Two copper stud plates at the rear of a 48 V shelf need an insulating seat that takes the forces of spanner and cables.

Datum: middle of the shelf's rear lower edge; x rearwards, y left seen from the front, z up; mm.

- Plates: x −14.66 to −12, from z 3.5 up; y −125 to −113 (negative), −109 to −49 (return). They bend forward over this part at y −125 to −113 and −71 to −49, underside z 33.1, inside radius 2.2.
- Tapped M3 holes in the plates: z 18.65, y −119, −91, −55.
- M5 nuts on the plates: 4 N·m.
- Floor: top z 1.21; screws from below at x −22.5, y −131 and −82.
- Circuit board: underside z 36.8.
- Clear guard: pane at x 0.3, side faces y −139.1 and −46.4, with windows x −10.6 to −6, z 6.5 to 13.5. It comes off by hand.
- Flame-retardant; 2,000 a year.

Insulation, screw bosses and snaps in one piece call for a moulding. PBT with 30% glass, V0, is stiff enough for the spanner load.

The mould opens vertically and parts at z 10, with 0.6° of draft both ways. The three plate screws lie across that direction, so their 3.8 mm holes are drilled afterwards and the tool needs no slides.

A 2.4 mm wall backs the plates. Ribs 3 mm wide stand 0.5 mm from both edges of the narrow negative plate. When a nut turns it, 4 N·m over its 27 mm of straight height puts about 150 N on them. A 2 mm fin between the poles reaches the guard.

The wall is cut down to z 30.5 where the bars bend over it. Two 6 mm bosses take thread-forming screws from below. Barbs on the end walls, sloped both ways, hold the guard and let it go at a firm pull.

The model, in CadQuery:

```python
"""Terminal housing."""

import math

import cadquery as cq

T = 1.21
H = 43.4
CLEAR = 3.8
STANDOFF_L = 5
PCB = 1.6
BOARD_TOP = H - STANDOFF_L
BOARD = BOARD_TOP - PCB
DRAFT = 0.6
BAR_T = 2.66
BUSH_H = 1
BAR_TOP = BOARD - BUSH_H
PLATE_X = -12
COLUMN = 12
STUD_Z = (10.7, 10.7 + 15.9)
NEGATIVE_STUDS, RETURN_STUDS = [-119], [-103 + k * COLUMN for k in range(5)]
NECK_Y = -71
ANCHOR_Z, NEGATIVE_ANCHORS, RETURN_ANCHORS = sum(STUD_Z) / 2, NEGATIVE_STUDS, RETURN_STUDS[1::3]  # screws through the housing into the plates
HOUSING_Y, HOUSING_TOP, HOUSING_WALL, PARTING, FIN_Y = (-139, -46.5), BOARD - 0.8, 2.4, 10, -111
HOUSING_SCREWS, BARB_X = [(-22.5, -131), (-22.5, -82)], -10
GUARD_T = 1.5
GUARD_X = 0.3


def parting_plane():
    return cq.Workplane("XY", origin=(0, 0, PARTING))


def drafted(plan, low, high):
    """Extrude a closed outline both ways from the parting plane, narrowing away from it."""
    outline = plan.val()
    upper = parting_plane().add(outline).toPending().extrude(high - PARTING, taper=DRAFT)
    lower = parting_plane().add(outline).toPending().extrude(PARTING - low, taper=DRAFT)
    return upper.union(lower.mirror("XY", (0, 0, PARTING)))


def housing_moulding():
    (y0, y1), back = HOUSING_Y, PLATE_X - BAR_T
    outer, end = back - HOUSING_WALL, GUARD_X - GUARD_T - 0.2
    rib_y = NEGATIVE_STUDS[0] - COLUMN / 2 - 2

    walls = parting_plane().polyline([
        (outer, y0), (end, y0), (end, y0 + 2), (back, y0 + 2),
        # ribs beside the plates take the spanner's torque
        (back, rib_y - 1.5), (PLATE_X, rib_y - 1.5), (PLATE_X, rib_y + 1.5), (back, rib_y + 1.5),
        (back, FIN_Y - 1.5), (PLATE_X, FIN_Y - 1.5), (PLATE_X, FIN_Y - 1), (GUARD_X, FIN_Y - 1),
        (GUARD_X, FIN_Y + 1), (PLATE_X, FIN_Y + 1), (PLATE_X, FIN_Y + 1.5), (back, FIN_Y + 1.5),
        (back, y1 - 2), (end, y1 - 2), (end, y1), (outer, y1),
    ]).close()
    housing = drafted(walls, T, HOUSING_TOP)

    for x, y in HOUSING_SCREWS:
        neck = x + math.sqrt(3**2 - 1)  # where the web meets the round boss
        boss = (
            parting_plane()
            .moveTo(neck, y - 1)
            .lineTo(back - 1, y - 1)
            .lineTo(back - 1, y + 1)
            .lineTo(neck, y + 1)
            .threePointArc((x - 3, y), (neck, y - 1))
            .close()
        )
        housing = housing.union(drafted(boss, T, PARTING + 2))

    for y, out in ((y0, -1), (y1, 1)):  # sloped both ways: the guard comes off with a firm pull
        barb = parting_plane().polyline(
            [(BARB_X - 0.9, y - out * 0.5), (BARB_X + 5, y - out * 0.5), (BARB_X + 0.6, y + out * 0.8), (BARB_X, y + out * 0.8)][::out]
        ).close()
        housing = housing.union(drafted(barb, PARTING - 3, PARTING + 3))

    for a, b in ((NEGATIVE_STUDS[0] - 6.5, NEGATIVE_STUDS[0] + 6.5), (NECK_Y - 0.5, y1)):  # the bars pass over the wall
        housing = housing.cut(
            cq.Workplane("YZ", origin=(back + 0.1, 0, 0))
            .polyline([(a, BAR_TOP - 5.3), (b, BAR_TOP - 5.3), (b + 0.2, HOUSING_TOP), (a - 0.2, HOUSING_TOP)])
            .close()
            .extrude(-3)
        )

    for x, y in HOUSING_SCREWS:
        housing = housing.cut(cq.Workplane(obj=cq.Solid.makeCone(1.35, 1.25, 8.5, pnt=cq.Vector(x, y, T))))
    return housing


anchor_holes = (
    cq.Workplane("YZ", origin=(PLATE_X - BAR_T, 0, 0))
    .pushPoints([(y, ANCHOR_Z) for y in NEGATIVE_ANCHORS + RETURN_ANCHORS])
    .circle(CLEAR / 2)
    .extrude(-HOUSING_WALL)
)

result = housing_moulding().cut(anchor_holes)
```
